- Front cover for a switch's drive module. It must show a dial and carry a replaceable printed card.
- Datum: the handle's axis; x to the right and z up as seen from the front, y from the mounting face.
- Walls on either side at x −27.8 and +20.8, 95 high.
- The module's nose has its front face at y 109 and spans x −15 to +9.5. Its wall is 2 thick, with two slots at x −10.3 to +4.3, z ±40.4 to ±43. A wider step lies behind, at y 83.
- Dial: 23 × 28 × 2.5, lying on the nose round the axis. A pointer turns in front of it.
- Card: 45.8 × 14.6 × 0.5, changed with the cover off.
- No load but handling. It must go on by hand, without tools.
- 30,000 a year.

With no load to carry, this is a thin snap-on shell. It is moulded in clear PC V0, in a polished tool.

It is 48.2 mm wide, which leaves 0.2 mm to each side wall. The face is 1.8 mm thick with its front at y 114.5. The left skirt runs back to y 87 and covers the nose's side; on the right the skirt ends at y 102.

Two hooks 14 mm wide enter the nose's slots and catch behind its 2 mm wall. Openings in the face above them let the tool form the catches without slides.

A frame round the dial's window rests on the nose and sets the hood's height. The window is 23.4 × 28.4 mm, so it also locates the dial.

Below the dial, a channel 0.6 mm deep with two lips holds the card, which slides in from the side before the hood goes on.

CAD program (CadQuery, mm):

```python
"""Mechanism hood, drawn as seen from the front: x to the right, y up (the brief's z), z from the mounting face (the brief's y)."""

import cadquery as cq

POLES = 4
PITCH = 35
MECH = 51
HALF = 47.5
WALL = 2
DRAFT = 0.6
JOINTS = [k * PITCH for k in range(POLES + 1)] + [POLES * PITCH + MECH]
WEB = 2.4
COVER_T = 1.8
EJECTOR_D, EJECTOR_DEEP = 9.5, 0.1
HUB_X = JOINTS[POLES] + 22
NOSE = 109
DIAL_W = 23
DIAL_H = 28
HOOD_Y = 114.5
CARD_T = 0.5
BOTH = (1, -1)


def at_z(z, x=0, y=0):
    return cq.Workplane("XY", origin=(x, y, z))


def block(z, x0, x1, y0, y1, depth):
    """A drafted rib, tongue or pocket."""
    return (
        at_z(z, (x0 + x1) / 2, (y0 + y1) / 2)
        .rect(abs(x1 - x0), abs(y1 - y0))
        .extrude(depth, taper=DRAFT)
    )


def rounded_block(z, x, width, height, radius, depth):
    """A drafted block with rounded corners."""
    profile = cq.Sketch().rect(width, height).vertices().fillet(radius)
    return at_z(z, x).placeSketch(profile).extrude(depth, taper=DRAFT)


def pegs(z, places, d, depth):
    """Drafted bosses, pegs or cored holes."""
    return at_z(z).pushPoints(places).circle(d / 2).extrude(depth, taper=DRAFT)


CARD_Y, HOOD_EDGE = (-39.5, -24.5), 87
HOOD_X, HOOK_X = (HUB_X - JOINTS[-1] + WEB / 2 + 0.2, HUB_X - JOINTS[POLES] - WEB / 2 - 0.2), -3


def hood_body():
    body = rounded_block(HOOD_EDGE, sum(HOOD_X) / 2, HOOD_X[1] - HOOD_X[0], 2 * HALF, 1.5, HOOD_Y - HOOD_EDGE)
    body = body.faces(">Z").edges().fillet(1)
    body = body.cut(block(HOOD_Y, HOOD_X[0] + 2, HOOD_X[1] + 1, *CARD_Y, -CARD_T - 0.1))  # channel for the label card
    for y, s in zip(CARD_Y, (1, -1)):
        body = body.union(block(HOOD_Y - 0.6, HOOD_X[0] + 3, HOOD_X[1] - 3, y - s * 1.5, y + s * 1.2, 1.7))
    return body


under, skirt = HOOD_Y - COVER_T, 1.8
part = (
    hood_body()
    .cut(block(HOOD_EDGE, HOOD_X[0] + skirt, HOOD_X[1] - skirt, -HALF - 2, HALF + 2, under - HOOD_EDGE))
    .cut(block(HOOD_EDGE, 0, HOOD_X[1] + 1, -HALF - 2, HALF + 2, 102 - HOOD_EDGE))
    .cut(block(HOOD_EDGE, HOOD_X[0] - 1, HOOD_X[0] + 3, 4, 17.5, 105 - HOOD_EDGE))  # notch in the long skirt
    .cut(pegs(under, [(sum(HOOD_X) / 2 + s * 17, y) for s in BOTH for y in (41, 13, -13)], EJECTOR_D, EJECTOR_DEEP))  # ejector marks
    .union(block(under + 0.2, -DIAL_W / 2 - 1.7, DIAL_W / 2 + 1.7, -DIAL_H / 2 - 1.7, DIAL_H / 2 + 1.7, NOSE - under - 0.2))
    .cut(rounded_block(NOSE, 0, DIAL_W + 0.4, DIAL_H + 0.4, 1, HOOD_Y - NOSE + 0.1))
)
for s in BOTH:  # snap hooks
    hook = (
        cq.Workplane("YZ", origin=(HOOK_X, 0, 0))
        .polyline([(s * y, z) for y, z in ((41.4, under), (42.9, under), (42.9, NOSE - WALL), (43.45, NOSE - WALL), (43.45, NOSE - WALL - 0.9), (42.6, NOSE - WALL - 2.8), (41.6, NOSE - WALL - 2.8))])
        .close()
        .extrude(7, both=True)
    )
    part = part.union(hook)
for s in BOTH:  # windows over the hooks
    part = part.cut(block(HOOD_Y + 0.5, HOOK_X - 11, HOOK_X + 11, s * 42.7, s * 44.6, NOSE - WALL - 0.3 - HOOD_Y - 0.5))
for y, s in zip(CARD_Y, (1, -1)):
    part = part.cut(block(under - 0.1, HOOD_X[0] + 2.9, HOOD_X[1] - 2.9, y, y + s * 1.3, COVER_T + 0.1))

result = part
```
